Eight identical links make up a door security chain, so we need 800,000 a year. Design one.

Measured from the inner face of the shackle's bow, the eight together must reach the far side of the staple's bar at 165 to 180 mm when taut. The bow is a flat strip 4 mm wide and 2 mm thick; the bar is 3.2 mm round wire. Each link must also turn freely in the next one.

The pull along the chain is 500 N. The chain slides into a soft sleeve of 12 mm bore, so two crossed links must measure less than 37 mm round. It hangs in a damp hall, and no link may open.

The span divided by eight asks for about 21.5 mm inside each link: 8 × 21.5 = 172 mm. An opening 5 mm wide passes the 4 mm strip and leaves a neighbour's wire free to turn. With 3 mm wire, that makes an oval of 27.5 × 11 mm outside. Two crossed links are about 32 mm round and go into the sleeve.

Under 500 N the round ends bend at about 320 MPa, beyond annealed stainless 304, so the wire is hard drawn. The ends are bent to an inside radius of 2.5 mm.

So that it cannot open, each link is closed through its neighbour and butt welded. The weld softens the wire, so it sits in the middle of a straight side, where tension and bending together reach only about 95 MPa. The finished chain is polished and passivated, since welding leaves a skin that would rust.

The model, in CadQuery:

```python
"""Link. An oval along x, butt welded in the middle of its +y side."""

import cadquery as cq

WIRE_D = 3  # links and staple are of hard-drawn wire
LINK_L = 27.5
LINK_W = 11
path = cq.Workplane("XY").slot2D(LINK_L - WIRE_D, LINK_W - WIRE_D)
d = WIRE_D

result = (
    cq.Workplane("YZ", origin=(-(LINK_L - LINK_W) / 2, (LINK_W - WIRE_D) / 2, 0))
    .circle(d / 2)
    .sweep(path)
)
```
